Each pole of an outdoor disconnector stands on a beam that fills the 340 mm between two upright rail faces, at most 45 mm deep; 4,500 a year, for 25 years outdoors. With x to the right and y to the rear of its top's middle, in mm, it takes the fixed post's M10 bolts at (0, 85) and (0, 155), on the two outer poles an M10 earth bolt at (13, 20), a bearing sleeve at (0, -120) with a 34 mm pilot and a 38 mm shoulder below, and a 10 mm stop pin at (13.1, -71.2); a socket must reach the turning post's M10 bolts from below at (-6.1, -85.5) and (6.1, -154.5). The earthing shaft's support lies flat against its left side at (-35, -30), a stop cam lands on one member's top, and the line pulls the turning post with 200 N, 278 mm up.

An inverted channel gives the posts a flat top and leaves the underside open, so bolts, sleeve and stop pin can all go in from below. It is laser cut from 4 mm S235 and bent, 70 mm wide to bring its left side to the shaft's support, and 35 mm deep.

The line's moment is 200 N x 278 mm = 56 N m. At the sleeve's hole the section modulus is about 2,100 mm³, so the channel as a beam sees some 26 MPa. The steel round the sleeve sees far more, because the moment enters there and bends the 4 mm top out of its plane. At the 38 mm shoulder an uncut plate would see up to 6 x 56,000 / (2π x 19 x 4²) = 176 MPa, and the socket's openings in front and behind take away some of its support. That leaves little in hand below the 235 MPa at which S235 yields, so a welded frame must first take the 200 N at the terminal's height without a lasting set.

The sleeve's and pin's holes are 0.2 mm over size, for fitting before welding, and lie on the 54 mm of flat between the bends. Two 24 mm openings pass the socket. The front one runs out through the end, where a closed hole would leave a strip of only 3.5 mm.

The member is zinc plated and painted with the welded frame. The earth bolt's seat stays unpainted, so that it conducts.

CAD program (CadQuery, mm):

```python
"""Cross member."""

import math
import cadquery as cq


def sin(degrees):
    return math.sin(math.radians(degrees))


def cos(degrees):
    return math.cos(math.radians(degrees))


def polar(radius, degrees):
    return (radius * cos(degrees), radius * sin(degrees))


CLEAR = {5: 5.5, 6: 6.6, 8: 9, 10: 11, 12: 14}
WELD_PLAY = 0.2
POST_Y = 120  # fixed posts behind the middle, turning posts in front of it
MAIN_SWING = 90
FRAME_T, FRAME_BEND = 4, 4
CROSS_L, CROSS_W, CROSS_H = 340, 70, 35
EARTH_BOLT_AT = (13, 20)  # on each cross member
SLEEVE_PILOT_D = 34
STOP_PIN_D = 10
STOP_PIN_R = 50.5
STOP_PIN_ANGLE = 75
ACCESS_D, ACCESS_SWING = 24, 55  # with the blades this far open, a socket reaches a turning post's bolts from below
LEVER_ANGLE = 270 - MAIN_SWING / 2
BASE_BOLTS = 70


def from_turning_post(radius, degrees):
    x, y = polar(radius, degrees)
    return (x, y - POST_Y)


inside = (
    cq.Workplane("XY", origin=(0, 0, -CROSS_H))
    .box(CROSS_W - 2 * FRAME_T, CROSS_L, CROSS_H - FRAME_T, centered=(True, True, False))
    .edges("|Y and >Z")
    .fillet(FRAME_BEND)
)
member = (
    cq.Workplane("XY", origin=(0, 0, -CROSS_H))
    .box(CROSS_W, CROSS_L, CROSS_H, centered=(True, True, False))
    .edges("|Y and >Z")
    .fillet(FRAME_BEND + FRAME_T)
    .cut(inside)
)

member = (
    member.copyWorkplane(cq.Workplane("XY"))
    .pushPoints([(0, POST_Y - BASE_BOLTS / 2), (0, POST_Y + BASE_BOLTS / 2), EARTH_BOLT_AT])
    .hole(CLEAR[10])
    .pushPoints([(0, -POST_Y)])
    .hole(SLEEVE_PILOT_D + WELD_PLAY)
    .pushPoints([from_turning_post(STOP_PIN_R, STOP_PIN_ANGLE)])
    .hole(STOP_PIN_D + WELD_PLAY)
)

front = from_turning_post(BASE_BOLTS / 2, LEVER_ANGLE + ACCESS_SWING)
back = from_turning_post(BASE_BOLTS / 2, LEVER_ANGLE + ACCESS_SWING + 180)
member = (
    member.copyWorkplane(cq.Workplane("XY"))
    .pushPoints([front, back])
    .circle(ACCESS_D / 2)
    .cutBlind(-FRAME_T)
    .pushPoints([(front[0], front[1] - ACCESS_D / 2)])
    .rect(ACCESS_D, ACCESS_D)  # the front one runs out at the end
    .cutBlind(-FRAME_T)
)

result = member
```
